A floor cleaning robot needs a shelf across its frame, above the battery and below the blower; 2,000 are made a year. Measured from the machine's centre (x left, y rearward) and the floor (z), it joins two side plates with inner faces at x ±172 and M5 clearance holes at y -80, -10 and 60, z 344; a front plate with its rear face at y -187 and holes at x ±45, z 344; and a rear mast with its front face at y 248 and holes at x ±18 and ±62, z 383. Its top is at z 365 and carries about 15 kg: four M5 pillars at (-52, -72), (-52, 220), (112, -72) and (112, 137), and two controllers with M4 fixings at (±83, -136) and (-120, 37 and 163). A 44 mm hose passes at (-100, -30) and cables at (-135, -150). The battery, 270 wide with its top at z 353, leaves rearward underneath; its strap reaches z 357.

The shelf ties four upright plates together and must leave the battery's way out open. One 3 mm S235 sheet, laser-cut and bent, does both without welding, and then gets powder coat.

The side and front flanges turn down to meet their holes at z 344. The rear flange turns up to z 394, because a downward one would block the battery. The underside at z 362 clears the strap by 5 mm, and the clinch nut under the pillar at (112, 137), which stands 2 mm down, clears it by 3 mm.

Even with all 150 N at the middle of the 344 mm span, the bending moment is 12.9 N m. The 423 mm wide floor then sees 20 MPa.

A 3 mm sheet gives an M5 screw too few threads, so clinch nuts are pressed into the flanges and floor. Screws can then be driven from outside with nothing to hold behind. The hose gets a 56 mm hole, 6 mm clear all round, and the cables a 24 mm hole for a grommet.

The part in OpenSCAD (millimetres):

```openscad
// Shelf.

$fn = 96;

SIDES = [1, -1];
// for self-clinching nuts, where the sheet is thinner than the screw
CLINCH_HOLE_4 = 5.4;
CLINCH_HOLE_5 = 6.4;
FRAME_T = 3;
UPRIGHT_X = 175;
FRONT_MAST_Y = -190;
REAR_MAST_Y = 248;
SHELF_Z = 365;

HOSE_AT = [-100, -30];
HOSE_D = 56;
GATE_BOLT = [18, 383];
SHELF_BOLT_Z = 344;
SHELF_SIDE_BOLTS = [-80, -10, 60];
SHELF_FRONT_BOLT = 45;
SHELF_REAR_BOLT = [62, 383];
GROMMET_D = 24;
CABLE_WAY = [-135, -150];
SAFETY_AT = [-120, 100];
COMPUTER_Y = -136;
PILLARS = [[-52, -72], [-52, 220], [112, -72], [112, 137]];

t = FRAME_T;
side = UPRIGHT_X - FRAME_T;
front = FRONT_MAST_Y + FRAME_T;
rear = REAR_MAST_Y;
corner_r = 20;
flange_r = 5;
lap = 1;  // overlap of a bend with the plates that it joins

// Section of a square bend of inside radius t, about the centre of its arcs.
module bend() {
    polygon([
        [-lap, 2 * t],
        for (i = [0:24]) 2 * t * [sin(i * 90 / 24), cos(i * 90 / 24)],
        [2 * t, -lap],
        [t, -lap],
        for (i = [24:-1:0]) t * [sin(i * 90 / 24), cos(i * 90 / 24)],
        [-lap, t]
    ]);
}

// A flange from y = a to b, turned down by h. Its outer corner is on the y axis, the sheet lies on the -x side.
module flange(a, b, h) {
    translate([-2 * t, b, -2 * t])
        rotate([90, 0, 0])
            linear_extrude(b - a) bend();
    translate([-t, 0, 0])
        rotate([90, 0, 90])
            linear_extrude(t)
                hull() {
                    translate([a, -2 * t - lap]) square([b - a, lap]);
                    for (y = [a + flange_r, b - flange_r])
                        translate([y, flange_r - h]) circle(flange_r);
                }
}

// Holes square to the shelf
module holes(d, spots) {
    for (p = spots)
        translate([p[0], p[1], SHELF_Z - 5]) cylinder(d = d, h = 10);
}

difference() {
    union() {
        translate([0, 0, SHELF_Z - t])
            linear_extrude(t)
                offset(corner_r)
                    translate([2 * t - side + corner_r, front + 2 * t + corner_r])
                        square([2 * (side - 2 * t - corner_r), rear - front - 4 * t - 2 * corner_r]);

        for (m = [0, 1])
            mirror([m, 0, 0])
                translate([side, 0, SHELF_Z])
                    flange(-110, 80, SHELF_Z - SHELF_BOLT_Z + 11);

        translate([0, front, SHELF_Z])
            rotate([0, 0, -90])
                flange(-80, 80, SHELF_Z - SHELF_BOLT_Z + 11);

        // turned up, so that the battery passes under it
        translate([0, rear, SHELF_Z - t])
            mirror([0, 0, 1])
                rotate([0, 0, 90])
                    flange(-80, 80, SHELF_REAR_BOLT[1] + 11 - SHELF_Z + t);
    }

    for (s = SIDES) {
        translate([s * SHELF_FRONT_BOLT, front + 4, SHELF_BOLT_Z])
            rotate([90, 0, 0]) cylinder(d = CLINCH_HOLE_5, h = 5);
        for (p = [SHELF_REAR_BOLT, GATE_BOLT])
            translate([s * p[0], rear + 1, p[1]])
                rotate([90, 0, 0]) cylinder(d = CLINCH_HOLE_5, h = 5);
    }
    for (y = SHELF_SIDE_BOLTS)
        translate([-180, y, SHELF_BOLT_Z])
            rotate([0, 90, 0]) cylinder(d = CLINCH_HOLE_5, h = 360);

    holes(CLINCH_HOLE_5, PILLARS);
    holes(CLINCH_HOLE_4, [for (s = SIDES) [s * 83, COMPUTER_Y]]);
    holes(CLINCH_HOLE_4, [for (s = SIDES) SAFETY_AT + [0, s * 63]]);
    holes(HOSE_D, [HOSE_AT]);
    holes(GROMMET_D, [CABLE_WAY]);
}
```
